A motor crank rocks a patient's thigh support through one short link, 15 times a minute. Design that link.

- Datum: the crank pin's axis, and the inner face of the link's space. That space is 9.8 mm deep, between a bush flange inside and another moving bar outside.
- The crank pin, 11.95 mm in diameter, comes from the outer side and turns in the link. It needs a dry flanged bush of 14 mm outside diameter, with a 1 mm flange on the outer face. A circlip near the pin's inner end keeps the link on; it stands 0.4 mm outside the datum face.
- The thigh lever's pin is parallel, 64.2 mm away, and comes from the inner side. It is a hollow journal of 11.95 mm diameter and must stand fast in the link. An M8 screw through it reaches 6.3 mm past its end. The lever that it turns in is 8 mm thick, and the lever's middle lies 5 mm inside the datum face.
- Load 4.1 kN, pull and push: the crank's peak 130 N m at 32 mm radius.
- 400 a year, indoors.

An 8 mm plate fits the 9.8 mm space. With the 1 mm bush flange on its outer face, 0.8 mm remains for end play. At the crank pin the circlip leaves 0.4 mm of it. The outline is two 12.5 mm radii joined by straight sides, cut by laser.

At the bush's eye, 5.5 mm of steel stands on each side. The net section is 11 × 8 = 88 mm², so 4.1 kN gives 47 MPa. Strength in tension therefore doesn't decide the material; bending and the thread do. The lever pulls 9.6 mm to the side of the plate's middle, which makes 4.1 kN × 9.6 mm = 39 N m. If all of that reached the bush's eye, with its section modulus of 11 × 8² / 6 = 117 mm³, it would add about 335 MPa. That is some 380 MPa in all, too much for S355. The journal stands in a 12 mm counterbore 1.5 mm deep, which takes its side load off the screw. That leaves only 6.5 mm for the M8 thread, so I use 42CrMo4, quenched and tempered to 900–1000 MPa, which yields at 650 MPa or more. Harder steel would need baking after the zinc bath.

The bush's eye is reamed to 14 mm. The other eye is counterbored from the inner face and tapped. Both are machined after laser cutting, because their 64.2 mm spacing sets where the thigh's swing begins and ends. The link is tumbled and zinc-plated, with its bores masked.

The model, in CadQuery:

```python
"""Coupler: x runs from the crank pin to the lever's pin, z outward from the link's inner face, which lies 0.6 mm outside the inner face of its space."""

import math
import cadquery as cq


def sin(degrees):
    return math.sin(math.radians(degrees))


def cos(degrees):
    return math.cos(math.radians(degrees))


def polar(point, length, degrees):
    return (point[0] + length * cos(degrees), point[1] + length * sin(degrees))


def shifted(point, by):
    return (point[0] + by[0], point[1] + by[1])


PIVOT_D = 12
BUSH_OD = 14
SPIGOT = 1.5  # a clamped journal stands this deep in a counterbore, which takes its shear
HIP = (-115, 1000)
LINK_T = 8
BAR_W = 25
CRANK = (-9, 1010)
CRANK_R = 32
CRANK_ANGLE = 181.5
CRANK_PIN, LEVER_PIN = polar(CRANK, CRANK_R, CRANK_ANGLE), shifted(HIP, (72, -55))
COUPLER_L = math.dist(CRANK_PIN, LEVER_PIN)


def flat_link(length, eyes):
    return (
        cq.Workplane("XY")
        .moveTo(length / 2, 0)
        .slot2D(length + BAR_W, BAR_W)
        .pushPoints([(x, 0) for x in eyes])
        .circle(BUSH_OD / 2)
        .extrude(LINK_T)
    )


def make_coupler():
    return (
        flat_link(COUPLER_L, [0])
        .faces("<Z")
        .workplane(origin=(COUPLER_L, 0, 0))
        .cboreHole(8, PIVOT_D, SPIGOT)
    )


result = make_coupler()
```
